Free-turning wheels let a toy drone roll on the floor before take-off. Each has a foam tyre on a hub; this brief is for the hub.

- Tyre: foam, 22 outside, 7 wide, with an 11.1 bore. It must stay on without glue.
- Axle: 1.0 mm steel wire, with a head of 1.2 at its free end. The hub has to pass over that head.
- Along the axle there are 8.2 mm between the wire's bend and the retaining cap.
- The wheel should run straight without touching the strut beside the tyre.
- Load: 0.36 N standing, 9 N in a hard landing.
- It turns slowly and seldom, so it gets no oil and no separate bearing.
- Three go on each craft, 300,000 a year. Every tenth of a gram counts.

At this load and speed PP can run directly on the wire. The bore is 1.3 mm, so it clears the 1.2 mm head, and one mouth is countersunk.

That leaves 0.3 mm of play on the axle, which would let a short hub wobble. The middle tube is therefore 8 mm long, nearly all the room there is, and only 2.9 mm thick at its ends, so it rubs little on the cap and the wire's bend.

The rim is 11.5 mm across. The tyre's bore stretches by 0.4 mm and grips without glue. A bevel at the rim's narrower edge starts the tyre.

Tube and rim are joined by one thin disc of 0.7 mm near the outer face. Everything behind the disc is open, which saves mass and lets a two-part injection mould open straight, parted just under the face.

The model, in build123d:

```python
"""Wheel hub."""

from build123d import *

WALL = 0.7  # disc and rim
WHEEL_W = 7
RIM_D = 11.5
WHEEL_HUB_L = 8
BARB_D = 1.2

face, back, end, rim, boss = WHEEL_W / 2, 1.5 - WHEEL_W / 2, WHEEL_HUB_L / 2, RIM_D / 2, 1.45
with BuildPart() as hub:
    with BuildSketch(Plane.XZ):
        Polygon((0, -end), (boss, -end), (boss + 0.1, face - WALL - 0.3), (rim - WALL - 0.15, face - WALL), (rim - WALL - 0.05, back), (rim - 0.3, back), (rim - 0.06, back + 0.4),
                (rim + 0.02, face - 0.3), (rim - 0.3, face), (boss + 0.4, face - 0.3), (boss, end), (0, end), align=None)
    revolve(axis=Axis.Z)
    with Locations(Location((0, 0, -end), (180, 0, 0))):
        CounterSinkHole(BARB_D / 2 + 0.05, BARB_D / 2 + 0.25, WHEEL_HUB_L)

result = hub.part
```
